This body joins a dispenser's pump to its spout and houses a rotor that can send liquid back to the bottle. Datum: the rotor's vertical axis and the spout tube's horizontal axis. The pump is behind.

- Pump valve: nose 9.5 mm in diameter, 8 mm long, tip 31.5 mm behind and 2.5 mm below the datum, with a 3.2 mm outlet. Behind the nose is a hexagon, 10 mm across flats. The 5 mm ball inside must be held with its front 34.1 mm behind the datum, and released when the body is removed.
- Return tube: 5 mm outside, 13 mm below, ending 10 mm behind.
- Spout tube: 5 mm outside, starting 9 mm in front, squeezed by an M10 × 1 nut.
- Rotor: PTFE, 10.15 mm in diameter, with a 12 × 2 mm head whose underside is 20.3 mm below. Inserted from below; 3 mm passages.
- Cover: plate 20.5 mm below. Its hooks reach in to 14.2 mm diameter, 6.1 to 8 mm above the plate.
- 1.2 bar; acids, ethanol, bleach; 121 °C. No rubber in the liquid.
- 20,000 a year.

Every joint here must seal without rubber, so the body is PFA and its sockets are tight. The pump socket is 0.3 mm under the nose's diameter, and both tube sockets are 0.3 mm under the tubes.

A pin 1.3 to 1.5 mm thick stands in the pump socket. It passes through the valve's outlet and holds the ball back. The through-duct runs 2.5 mm above the pin's axis, so it leaves the pin's root whole.

The rotor's barrel is bored 10 mm, 0.15 mm tight. Its wall is 1.5 mm along most of its height, so it can spring on the rotor. A 12.3 mm recess at the foot takes the rotor's head. Outside, a 14 mm groove gives the cover's hooks their shoulder.

The spout socket ends in a cone beyond its M10 × 1 thread, which the nut squeezes onto the tube. Injection moulding with three cores forms the ducts. The rotor's bore is then reamed, because the seal depends on that fit.

The part in build123d (millimetres):

```python
"""Recirculation body. Its mouth stops on the pump valve's hexagon. The barrel's thin wall springs on the rotor."""

import math
from build123d import *

PLAY = 0.3  # moulded running fits, on the diameter
SQUEEZE = 0.3
RIM_Z = 240
BLOCK_R = 18.5
PORT_DEPTH = 12
DUCT = 3
LINK_DEPTH = 6
VALVE_H = 29.5
RETURN_H = 19
BALL = 5
VALVE_L = 25.5
NOSE_D = 9.5
NOSE_L = 8
SAFETY_LIFT = 1.2
OUTLET_D = 3.2
OUTLET_L = 2
SPOUT_Z = 272
ROTOR_X = 63.5
ROTOR_D = 10
BARREL_R = 7.5
BARREL_WALL = 1.5
BARREL_TOP = 6
BARREL_BOTTOM = -20.5
HEAD_D = 12
HEAD_H = 2
ROTOR_BOTTOM = -20.3
HOOK_H = 8
CATCH_H = 5.8
UNION_D = 10
UNION_FROM = 9
UNION_TO = 15
UNION_CONE = 3
LINK_END = -9.5
TUBE_D = 5
VALVE_X = BLOCK_R - PORT_DEPTH
INLET_H, OUTLET_H = RIM_Z + VALVE_H - SPOUT_Z, RIM_Z + RETURN_H - SPOUT_Z
INLET_MOUTH, INLET_FLOOR = VALVE_X + VALVE_L - NOSE_L - ROTOR_X, VALVE_X + VALVE_L + 1.5 - ROTOR_X
SAFETY_CENTRE = VALVE_L - OUTLET_L + OUTLET_D / 2 - BALL / math.sqrt(2) - SAFETY_LIFT


def outline(points, on=Plane.XY):
    """A face through (x, y) or (x, y, corner radius) points."""
    clockwise = sum((b[0] - a[0]) * (b[1] + a[1]) for a, b in zip(points, (*points[1:], points[0]))) > 0
    with BuildSketch(on) as sketch:
        Polygon(*[p[:2] for p in points[::-1 if clockwise else 1]], align=None)
        for x, y, *radius in points:
            if radius:
                fillet(sketch.vertices().sort_by_distance((x, y, 0))[0], *radius)
    return sketch.sketch


def spin(*points, on=Plane.XZ, mode=Mode.ADD):
    """Revolves an outline of (radius, height) points."""
    return revolve(outline(points, on), Axis(on.origin, on.y_dir), mode=mode)


def along_x(z):
    return Plane((0, 0, z), x_dir=(0, 0, 1), z_dir=(0, 1, 0))


def recirculation_ducts():
    """Inlet, return and outlet with their sockets; the probe in the inlet holds the safety ball open."""
    r, probe, socket = (NOSE_D - SQUEEZE) / 2, VALVE_X + SAFETY_CENTRE + BALL / 2 - ROTOR_X, (TUBE_D - SQUEEZE) / 2
    link, union = LINK_END - LINK_DEPTH, UNION_TO + UNION_CONE
    with BuildPart() as part:
        spin((0, INLET_MOUTH), (r + 0.6, INLET_MOUTH), (r + 0.3, INLET_MOUTH + 1), (r + 0.25, INLET_FLOOR - 5), (r, INLET_FLOOR - 4), (r - 0.03, INLET_FLOOR), (0.75, INLET_FLOOR), (0.65, probe), (0, probe), on=along_x(INLET_H))
        spin((0, INLET_FLOOR), (DUCT / 2 + 0.15, INLET_FLOOR), (DUCT / 2 - 0.15, 0), (DUCT / 2, UNION_FROM), (socket, UNION_FROM), (socket, union - 0.6), (socket + 0.2, union), (0, union), on=along_x(0))
        spin((0, link), (socket + 0.4, link), (socket, link + 1), (socket, LINK_END), (DUCT / 2, LINK_END), (DUCT / 2, 0), (0, 0), on=along_x(OUTLET_H))
    return part.part


boss, union, waist, head = NOSE_D / 2 + 1.8, UNION_TO + UNION_CONE, ROTOR_D / 2 + BARREL_WALL, ROTOR_BOTTOM + HEAD_H
with BuildPart() as part:
    spin((0, BARREL_BOTTOM), (BARREL_R - 0.4, BARREL_BOTTOM), (BARREL_R, BARREL_BOTTOM + 0.7), (BARREL_R, BARREL_BOTTOM + CATCH_H), (BARREL_R - 0.5, BARREL_BOTTOM + CATCH_H),
         (BARREL_R - 0.5, BARREL_BOTTOM + HOOK_H), (waist, BARREL_BOTTOM + HOOK_H + 1.5), (waist, BARREL_TOP), (0, BARREL_TOP))
    spin((0, INLET_MOUTH), (boss, INLET_MOUTH), (boss, INLET_FLOOR + 1), (boss - 2.5, INLET_FLOOR + 2.5), (0, INLET_FLOOR + 2.5), on=along_x(INLET_H))
    spin((0, INLET_FLOOR), (3.5, INLET_FLOOR), (3.5, 0), (UNION_D / 2, 0), (UNION_D / 2, UNION_TO - 0.6), (UNION_D / 2 - 0.8, UNION_TO), (TUBE_D / 2 + 0.8, union), (0, union), on=along_x(0))
    spin((0, LINK_END - LINK_DEPTH), (4.3, LINK_END - LINK_DEPTH), (4.3, 0), (0, 0), on=along_x(OUTLET_H))
    add(recirculation_ducts(), mode=Mode.SUBTRACT)
    spin((0, BARREL_BOTTOM), ((HEAD_D + PLAY) / 2, BARREL_BOTTOM), ((HEAD_D + PLAY) / 2, head), (ROTOR_D / 2, head), (ROTOR_D / 2, BARREL_TOP), (0, BARREL_TOP), mode=Mode.SUBTRACT)

result = part.part
```
